An ultra-high-vacuum gate valve has a flat, tube-shaped body, made as two equal halves that meet on its middle plane. Design one half. Lengths run from the port's axis.
- At the closed end, a flat end cap lies on the halves' ends at 41.5 mm.
- The other end enters a flange socket of 88.2 x 28.2 mm with 6.1 mm corners. The socket's floor is at 109 mm.
- A port flange's 80 mm spigot passes through the wall on the port's axis. It is joined leak-tight from inside, then faced level with the inner wall.
- A carriage 81 mm wide and 21.3 mm deep runs the length of the body.
- Outside is the atmosphere, inside 10⁻¹¹ mbar. Bake-out reaches 200 °C.
- When shut, the valve pushes its two port flanges apart with up to 1,290 N.
- Two halves per valve, 800 a year.

The half has to hold off the atmosphere over a wide flat face and still let the carriage through. I laser cut it from 3 mm 304 sheet and bend it into a channel 88 mm wide, 14 mm deep and 150.5 mm long. Milling such a pocket from solid would be slow at 800 a year.

Two halves leave 82 x 22 mm inside, enough for the carriage. On the 82 mm span the atmosphere gives at most 0.75 x 0.1 x 82²/3² = 56 MPa. A 1.5 mm wall would reach 224 MPa, above the proof stress of 205.

The port hole is 80.1 mm, milled after the halves are welded together. It runs into the inner bend radius, which starts 38 mm from the centreline, so I clear that radius to 81.5 mm diameter. The weld's edge then lies flat all round.

Only 1.45 mm of wall remains between hole and closed end. That strip relies on the welds to spigot and end cap.

The model, in OpenSCAD:

```openscad
// Body half.

$fn = 96;

SEAT_D = 80;  // the port flange's spigot
FACED_D = 81.5;
BODY_W = 88;
BODY_T = 28;
BODY_R = 6;
WALL = 3;
BODY_END = -44.5;
MOUTH_X = 103;
CAP_T = 3;
SOCKET = 6;
WELD_GAP = 0.1;
ROOM_W = BODY_W - 2 * WALL;
ROOM_T = BODY_T - 2 * WALL;
ROOM_R = BODY_R - WALL;

length = MOUTH_X + SOCKET - BODY_END - CAP_T;
eps = 0.01;

module rounded_rectangle(w, t, r) {
    offset(r = r)
        square([w - 2 * r, t - 2 * r], center = true);
}

module half_profile() {
    intersection() {
        translate([0, BODY_T / 2])
            difference() {
                rounded_rectangle(BODY_W, BODY_T, BODY_R);
                rounded_rectangle(ROOM_W, ROOM_T, ROOM_R);
            }
        translate([-BODY_W / 2, 0])
            square([BODY_W, BODY_T / 2]);
    }
}

difference() {
    translate([BODY_END + CAP_T, 0, 0])
        rotate([90, 0, 90])
            linear_extrude(height = length)
                half_profile();

    translate([0, 0, -eps])
        cylinder(h = BODY_T / 2 + 2 * eps, d = SEAT_D + WELD_GAP, $fn = 360);

    // the weld's edge lies flat all round
    translate([0, 0, WALL])
        cylinder(h = ROOM_R, d = FACED_D, $fn = 360);
}
```
